Two motor leads leave a slide table through the corner of its rear cover. This part seals them there. Datum: x back from the body's rear face, y from the table's centre line, z zero between the leads.

- Leads: 5 mm, touching, one above the other. They already carry plugs in a 24 × 12 sleeve.
- Cover: 2 mm wall, outer faces at y 38.5 and x 20. A flat cuts the corner from y 32, facing 30° off x; the leads leave square to its middle.
- Opening: 11.2 high at the body and, with draft, 10.8 at the rear, from y 30.8 round the corner and forward to the body. Along the side wall its outer edges are bevelled: at the outer face it is 11.9 high at x 1 and 12.5 at x 15.
- Where the opening meets the body, the cover has a 1 mm rim, and inside it a gasket 1.2 thick when squeezed. Both must carry on unbroken.
- Inside the cover, a 6 mm screw boss stands at y 30.5, 9.1 above the datum.
- Dust outside; 3,000 a year.

The plugs are far larger than the leads, so the part has to open. It is moulded in soft TPE, with a slide that forms the lead holes and a slit from them to the inboard edge.

The slit is 0.4 wide. The body of the grommet is 11.6 high in an opening of 11.2 at the body and 10.8 at the rear, so the cover presses it by 0.2 to 0.4 above and below, and that closes the slit. The holes are 4.4 for 5 mm leads and grip them. A throat of 1.2 joins the holes where the leads touch.

Lips overlap the wall by about 1 mm inside. Outside they run along the side wall only, and reach past the opening's bevel by 0.9 at the front and 0.5 at x 15. The cover slides in between them. The inner lips on the corner flat start at y 33, to miss the screw boss. At the body's face the grommet repeats the 1 mm rim and the 1.2 step, so the gasket bears on it as on the cover. Outside it stands 2 proud at the rear and 1.5 at the side.

The part in OpenSCAD (millimetres):

```openscad
// Grommet. x runs back from the body's rear face, y from the table's centre line, and z = 0 lies between the leads. The cover's wall slides in between its lips.

$fn = 96;

FAR = 38.5;
LEAD_PITCH = 5;
RIM_W = 1;
REAR_L = 20;
REAR_WALL = 2;
FACET_W = 6.5;
FACET_ANGLE = 30;
FACET_R = 2;
REAR_GASKET_T = 1.5;
REAR_REBATE = 1.2;  // squeezed by a fifth
NOTCH_Y = 30.8;
NOTCH_H = 11.2;
GROMMET_PROUD = 2;
GROMMET_SIDE = 1.5;
GROMMET_LIP = 1;
LEAD_GRIP_D = 4.4;
GROMMET_PRESS = 0.2;  // the grommet grips each lead, and presses in the cover's notch
LEAD_THROAT = 1.2;
GROMMET_SLIT = 2 * GROMMET_PRESS;  // it opens at a slit to go over the leads, and the notch presses that shut
LIP_FROM_Y = 33;  // its inner lips on the corner flat start here, clear of the cover's screw boss

// A face through [u, v, radius] corners, counterclockwise; the rounded ones are outer corners.
module rounded(corners) {
    n = len(corners);
    function at(i) = [corners[i % n][0], corners[i % n][1]];
    polygon([
        for (i = [0 : n - 1])
            let (
                p = at(i),
                r = corners[i][2],
                a = (at(i + n - 1) - p) / norm(at(i + n - 1) - p),
                b = (at(i + 1) - p) / norm(at(i + 1) - p),
                angle = acos(a * b),
                turn = 180 - angle,
                centre = p + (a + b) / norm(a + b) * r / sin(angle / 2),
                from = atan2(-a[1], -a[0]) - 90,
                steps = ceil($fn * turn / 360)
            )
            each r == 0 ? [p] : [
                for (k = [0 : steps])
                    centre + r * [cos(from + turn * k / steps), sin(from + turn * k / steps)]
            ]
    ]);
}

// Where the flat on the cover's corner lies at y, or a plane that stands proud of it.
function facet_x(y, proud = 0) =
    REAR_L - (y - FAR + FACET_W) * tan(FACET_ANGLE) + proud / cos(FACET_ANGLE);

EXIT_Y = FAR - FACET_W / 2;  // the leads leave square to the middle of the facet

// Puts x along the leads, out of the facet, and y along the facet.
module at_exit() {
    translate([facet_x(EXIT_Y), EXIT_Y, 0]) rotate([0, 0, FACET_ANGLE]) children();
}

// The grommet's two holes, and the throat between them, where the leads touch.
module lead_holes() {
    for (side = [-1, 1])
        translate([side * LEAD_PITCH / 2, 0]) circle(d = LEAD_GRIP_D);
    square([LEAD_PITCH, LEAD_THROAT], center = true);
}

slit = true;

inner = FAR - REAR_WALL;
outer = FAR + GROMMET_SIDE;
back = REAR_L - REAR_WALL;
edge = NOTCH_Y;
lip = GROMMET_LIP;
function knee(proud) = FAR - FACET_W + proud * tan(FACET_ANGLE / 2);
function on_facet(y, proud, r = 0) = [facet_x(y, proud), y, r];
start = REAR_GASKET_T + 0.5;
deep = -REAR_WALL - lip;
half = NOTCH_H / 2 + GROMMET_PRESS;

module plan() {
    rounded([
        [REAR_REBATE, inner, 0], [start, inner, 0], [start, inner - lip, 0],
        on_facet(inner - lip, deep), [back - lip, knee(deep), 0],
        [back - lip, edge - lip, 0], [back, edge - lip, 0], [back, edge, 0],
        [REAR_L + GROMMET_PROUD, edge, 0.5],
        [REAR_L + GROMMET_PROUD, knee(GROMMET_PROUD), 1],
        on_facet(outer, GROMMET_PROUD, FACET_R),
        [0, outer, 0.5], [0, FAR - RIM_W, 0], [REAR_REBATE, FAR - RIM_W, 0]
    ]);
}

module inner_lip() {
    rounded([
        [start, inner, 0], [start, inner - lip, 0],
        on_facet(inner - lip, deep), on_facet(LIP_FROM_Y, deep),
        on_facet(LIP_FROM_Y, -REAR_WALL), on_facet(inner, -REAR_WALL, 0.8)
    ]);
}

module grommet() {
    difference() {
        union() {
            linear_extrude(2 * half, center = true) plan();
            // lips outside the cover's side wall
            translate([1, FAR, -half - lip])
                cube([REAR_L - 6, GROMMET_SIDE, 2 * (half + lip)]);
            // lips inside it, above and below, and round the corner
            linear_extrude(NOTCH_H + 2 * lip, center = true) inner_lip();
        }
        at_exit() rotate([0, 90, 0])
            linear_extrude(2 * (REAR_WALL + GROMMET_PROUD), center = true) lead_holes();
        if (slit)
            at_exit() translate([-REAR_L / 2, -2 * FACET_W, -GROMMET_SLIT / 2])
                cube([REAR_L, 2 * FACET_W, GROMMET_SLIT]);
    }
}

grommet();
```
